- Joins a moving plate to an endless toothed belt and trips the axis's home switch at the left end of travel.
- Datum: the pitch line of the gripped belt run, at the height of the plate's top, midway along the plate.
- The belt is GT2, 6 mm wide, with its teeth facing forward. Its lower edge is 4.5 mm above the datum. The return run passes 12.7 mm in front at the same height and must stay free.
- The plate's front edge is 17.6 mm behind the belt. It has two M3 threads 27.6 mm behind the belt, 11 mm to each side.
- At home, the middle of the switch's 5 mm slot is 41 mm to the left and 29.4 mm in front. The slot is open from above, and its top is 5 mm above the datum.
- A cover lies 19 mm above the datum.
- Peak belt force is 45 N. The belt cannot be cut or threaded through. Five a year.

The belt is endless, so the grip must open to one side. I make a toothed slot, open at the top, and press the belt down into it. It is 24 mm long and holds twelve teeth, under 4 N each at 45 N.

A 4 mm flange reaches back to the plate's two screws. The belt pulls 27.6 mm in front of them. The twist puts 45 x 27.6 / 22 = 56 N on each, fore and aft, and the pull itself 45 / 2 = 22.5 N along the belt: together 61 N.

Toward the front, a 3 mm tongue passes under the return run with 1.5 mm to spare. It carries a 2 mm fin, 7 mm high, which runs left to 43 mm and enters the switch's slot with 1.5 mm on each side.

It is printed in PETG on its sole, in 0.15 mm layers. With the slot upright, the tooth shape lies in the plane of the layers, where the printer draws it best.

CAD program (CadQuery, mm):

```python
"""Shuttle belt clamp. Origin: the belt's pitch line, on the shuttle plate's top. The fin in front works the home switch."""

import math
import cadquery as cq

SIDES = (-1, 1)
CLEAR = {3: 3.4, 4: 4.5, 5: 5.5}  # clearance holes, ISO 273 medium
CELL = 20
PULLEY_TEETH = 20
BELT_PITCH = 2
BELT_W = 6
BELT_Z = 18.5
BELT_BACK = 0.376
BELT_LAND = 0.254
PULLEY_R = PULLEY_TEETH * BELT_PITCH / (2 * math.pi)
GRIP_L = 24
GRIP_WALL = 4
FLAG_T = 2
FLAG_H = 7
X_TRAVEL = 170
RAILS = {12: dict(w=12, h=8, pitch=25, sink=4.5, top=13, gap=3, wide=27, long=34.7, block=21.7, holes=(15, 20), deep=3.5),
         9: dict(w=9, h=6.5, pitch=20, sink=3.5, top=10, gap=2, wide=20, long=39.9, block=29.9, holes=(16, 15), deep=3)}  # MGN12C, MGN9H
X_BELT_Y = 91
X_MOTOR_Z = 47
X_HOME_AT = (-211, 68)
PLATE_T = 5
PLATE_Z = 2 * CELL + RAILS[12]["top"]
PLATE_TOP = PLATE_Z + PLATE_T
CLAMP_W, CLAMP_T, CLAMP_SCREW = 40, 4, (11, 125)


def block(xs, ys, zs):
    size = [b - a for a, b in (xs, ys, zs)]
    return cq.Workplane("XY", origin=(xs[0], ys[0], zs[0])).box(*size, centered=False)


def about(size, middle=0):
    return middle - size / 2, middle + size / 2


def belt_slot(z, height):
    """The toothed slot that takes a GT2 belt: along x, pitch line on y = 0, teeth toward -y."""
    belt = (
        cq.Workplane("XY", origin=(0, (BELT_BACK - BELT_LAND) / 2, z))
        .rect(GRIP_L, BELT_BACK + BELT_LAND + 0.2)
        .extrude(height)
    )
    teeth = (
        cq.Workplane("XY", origin=(0, -BELT_LAND - 0.4, z))
        .rarray(BELT_PITCH, 1, GRIP_L // BELT_PITCH, 1)
        .rect(1.1, 0.8)
        .extrude(height)
    )
    return belt.union(teeth)


CLAMP_SCREWS = [(side * CLAMP_SCREW[0], CLAMP_SCREW[1]) for side in SIDES]

run = X_BELT_Y + PULLEY_R
low, flag = X_MOTOR_Z + BELT_Z - BELT_W / 2 - PLATE_TOP, X_HOME_AT[1] - run

screw_holes = (
    cq.Workplane("XY")
    .pushPoints([(x, y - run) for x, y in CLAMP_SCREWS])
    .circle(CLEAR[3] / 2)
    .extrude(CLAMP_T)
)

clamp = (
    block(about(CLAMP_W), (-GRIP_WALL, CLAMP_SCREW[1] + 8 - run), (0, CLAMP_T))
    .edges("|Z")
    .fillet(3)
    .union(block(about(GRIP_L), (flag - FLAG_T / 2, 0), (0, CLAMP_T - 1)))
    .union(block((X_HOME_AT[0] + X_TRAVEL - 2, 0), about(FLAG_T, flag), (0, FLAG_H)))
    .union(block(about(GRIP_L), about(2 * GRIP_WALL), (0, low + BELT_W + 1)))
    .cut(belt_slot(low, BELT_W + 1))
    .cut(screw_holes)
)

result = clamp
```
